Background: a 90 kg stack of meat turns on an upright spit. A sliding holder steadies the spit's tip, and this arm carries the holder from a post at the back.

- The post's top is a 50 mm square plate with four M6 threads, 28 mm square.
- The spit's axis is 233 mm to the right of the post's centre and 368 mm in front of it.
- The holder, 18.9 mm thick, slides upright through the arm. Its guide bush, 26 mm outside, stands on the arm's top.
- A cutting head passes in front: nothing may reach more than 20 mm ahead of the spit's axis.
- Loads at the spit: 50 N sideways while cutting, and 100 N down from a careless hand.
- Heat, fat, daily washing.
- 300 a year.

Post top and guide bush can share one level, so the arm is a flat plate, laser cut, with nothing to bend and no pockets for fat. Lying flat, it is stiffest sideways, where the cutting load acts.

The hand's 100 N sets the thickness. At the post, where the arm is 50 mm wide, it gives 100 x 435 / (50 x 8² / 6) = 82 MPa in 8 mm stainless. A 5 mm plate would reach about 209 MPa, at the edge of yielding.

From the post the arm runs slantwise and narrows to about 30 mm, as the moment falls. Its end is 30 mm wide, so it reaches only 15 mm ahead of the spit's axis. The hole there is 19.5 mm, so the holder is guided by the bush and not by the laser-cut edge. Four 6.6 mm holes take the bolts.

CAD program (OpenSCAD, mm):

```openscad
// Top arm. x = 0, y = 0 is the spit's axis, y points to the back, and z = 0 is the floor.
// POST_TOP is the underside of the post's 8 mm top plate, on which the arm lies.

$fn = 96;
eps = 0.01;

CLEAR_M6 = 6.6;  // ISO 273 medium

BEAM_BACK = 393;
POST = 50;
POST_AT = [-233, 368];
POST_TOP = 973;
TOP_ARM_T = 8;
TOP_ARM_Z = POST_TOP + TOP_ARM_T;
TOP_ARM_BOLTS = around(POST_AT, 28);
HOLDER_D = 19;

left = POST_AT[0] - POST / 2;
right = POST_AT[0] + POST / 2;

// The four corners of a square of holes.
function around(centre, across) =
    [for (x = [-1, 1], y = [-1, 1]) centre + [x, y] * across / 2];

function unit(v) = v / norm(v);

// The arc that rounds the corner at here with radius r.
function corner(before, here, after, r) =
    let (
        a = unit(here - before),
        b = unit(after - here),
        turn = atan2(a[0] * b[1] - a[1] * b[0], a * b),
        side = sign(turn),
        start = here - a * r * tan(abs(turn) / 2),
        centre = start + side * r * [-a[1], a[0]],
        from = atan2(a[1], a[0]) - 90 * side,
        steps = ceil($fn * abs(turn) / 360)
    )
    [for (i = [0:steps])
        let (angle = from + turn * i / steps)
        centre + r * [cos(angle), sin(angle)]];

// A face from its corners; the third number rounds that corner.
module outline(points) {
    count = len(points);
    xy = [for (p = points) [p[0], p[1]]];
    polygon([for (k = [0:count - 1])
        each corner(xy[(k + count - 1) % count], xy[k], xy[(k + 1) % count], points[k][2])]);
}

module holes(d, spots = [[0, 0]]) {
    for (spot = spots)
        translate([spot[0], spot[1], TOP_ARM_Z - eps])
            cylinder(d = d, h = TOP_ARM_T + 2 * eps);
}

difference() {
    translate([0, 0, TOP_ARM_Z])
        linear_extrude(height = TOP_ARM_T)
            outline([
                [left, BEAM_BACK, 2],
                [left, 271, 20],
                [-99, -15, 25],
                [15, -15, 15],
                [15, 15, 15],
                [-82, 15, 12],
                [right, 281, 20],
                [right, BEAM_BACK, 2]
            ]);
    holes(HOLDER_D + 0.5);
    holes(CLEAR_M6, TOP_ARM_BOLTS);
}
```
